- Carries the tachometer's stator and a sensor board on the rear end of a servo motor, and lets both be turned together by 10° each way for timing.
- Datum: the shield's rear face. A centring rim 59.94 mm across stands 3 mm above it; three M4 threads lie on a 90 mm circle, 120° apart. Washers are 9 mm across.
- Tachometer core: 64 mm across, bonded in, from 12 to 24 mm above the datum. Its coils reach 6 mm beyond each end, within 58.4 mm.
- Sensor board: 80 mm across, three M3 screws on a 71 mm circle. Its face must stand 3 mm above a ring magnet that ends at 34 mm.
- The cover leaves 110 mm inside.
- 3,000 a year; warm and dry.

Centring rim, core and board must share one axis, so one turned piece holds all three. It is 6061-T6 from tube, which is non-magnetic and quick to cut.

The lower bore is 60 mm: it turns on the rim with 0.03 mm a side and clears the coils. At 12 mm it steps to 64.06 mm, and the core rests on that shoulder. A small relief in the corner lets it seat squarely. The piece is 37 mm high, which puts the board 3 mm above the magnet.

The body is 78 mm across, so its 7 mm wall has room for the three M3 threads, 8 mm deep. The foot is 99 mm across and 4 mm thick, just wide enough for the washers, which clear the body by 1.5 mm. Three curved slots, 4.5 mm wide, give the 10° each way.

CAD program (CadQuery, mm):

```python
"""Tacho carrier."""

import math
import cadquery as cq

PLAY = 0.03  # a side, round the tachometer's core
PITCH = {3: 0.5, 4: 0.7, 5: 0.8, 8: 1.25, 10: 1.5}
TAP_DRILL = {3: 2.5, 4: 3.3, 5: 4.2, 8: 6.8, 10: 8.5}
CLEAR = {3: 3.4, 4: 4.5, 5: 5.5, 8: 9}


def polar(r, angle):
    return r * math.cos(math.radians(angle)), r * math.sin(math.radians(angle))


def ring_of(r, count, start=0):
    return [polar(r, start + 360 * k / count) for k in range(count)]


def broken(points):
    """A half section of (r, z) points; a third number chamfers that corner."""
    out = []
    for before, here, after in zip(points[-1:] + points, points, points[1:] + points[:1]):
        if len(here) == 2:
            out.append(here)
            continue
        for other in (before, after):
            share = here[2] / math.dist(here[:2], other[:2])
            out.append(tuple(h + (o - h) * share for h, o in zip(here[:2], other[:2])))
    return out


def lean(depth, angle):
    return depth * math.tan(math.radians(angle))


HOUSING_END = 356
SHIELD_END = 40
TACHO_PILOT_R, TACHO_SCREW_R, TACHO_SCREW_AT = 30, 45, 90
CARRIER_Z = HOUSING_END + SHIELD_END
CARRIER_R, CARRIER_L, FOOT_R, FOOT_T, TIMING = 39, 37, 49.5, 4, 10  # the foot turns 10 degrees each way
TACHO_Z = 408
TACHO_R = 32
BOARD_SCREWS = ring_of(35.5, 3, 90)
CARRIER_OUT = broken([(TACHO_R, CARRIER_L), (CARRIER_R, CARRIER_L, 0.4), (CARRIER_R, FOOT_T), (FOOT_R, FOOT_T, 0.4), (FOOT_R, 0)])
CARRIER_IN = broken([(TACHO_R + 2, CARRIER_L), (TACHO_R + PLAY, CARRIER_L, 0.5), (TACHO_R + PLAY, TACHO_Z - CARRIER_Z),
                     (TACHO_PILOT_R, TACHO_Z - CARRIER_Z), (TACHO_PILOT_R, 0, 0.5), (TACHO_PILOT_R + 2, 0)])
CARRIER_RELIEF = (TACHO_R + 0.4, TACHO_Z - CARRIER_Z, 1.1)  # radius, from, width


def turned(points):
    """A closed half section of (r, z) points, revolved about Z."""
    return cq.Workplane("XZ").polyline(points).close().revolve(360, (0, 0), (0, 1))


def drill_depth(d, thread):
    return thread + 2 * PITCH[d]


def tapped(d, thread):
    """A blind metric thread from z = 0 down."""
    drill_r, depth = TAP_DRILL[d] / 2, drill_depth(d, thread)
    return turned([(0, 0), (d / 2, 0), (d / 2, -thread), (drill_r, -thread),
                   (drill_r, -depth), (0, -depth - lean(drill_r, 20))])


BOARD_THREAD = 8

carrier = turned(CARRIER_OUT[1:] + CARRIER_IN[:0:-1])

relief = (
    cq.Workplane("XY", origin=(0, 0, CARRIER_RELIEF[1]))
    .circle(CARRIER_RELIEF[0])
    .circle(TACHO_R)
    .extrude(CARRIER_RELIEF[2])
)
carrier = carrier.cut(relief)

# curved slots for the foot's screws
slot_in, slot_out = TACHO_SCREW_R - CLEAR[4] / 2, TACHO_SCREW_R + CLEAR[4] / 2
slot_from, slot_to = TACHO_SCREW_AT - TIMING, TACHO_SCREW_AT + TIMING
slot = (
    cq.Workplane("XY")
    .moveTo(*polar(slot_out, slot_from))
    .threePointArc(polar(slot_out, TACHO_SCREW_AT), polar(slot_out, slot_to))
    .tangentArcPoint(polar(slot_in, slot_to), relative=False)
    .threePointArc(polar(slot_in, TACHO_SCREW_AT), polar(slot_in, slot_from))
    .tangentArcPoint(polar(slot_out, slot_from), relative=False)
    .close()
    .extrude(FOOT_T)
)
for angle in (0, 120, 240):
    carrier = carrier.cut(slot.rotate((0, 0, 0), (0, 0, 1), angle))

board_hole = tapped(3, BOARD_THREAD)
for x, y in BOARD_SCREWS:
    carrier = carrier.cut(board_hole.translate((x, y, CARRIER_L)))

result = carrier
```
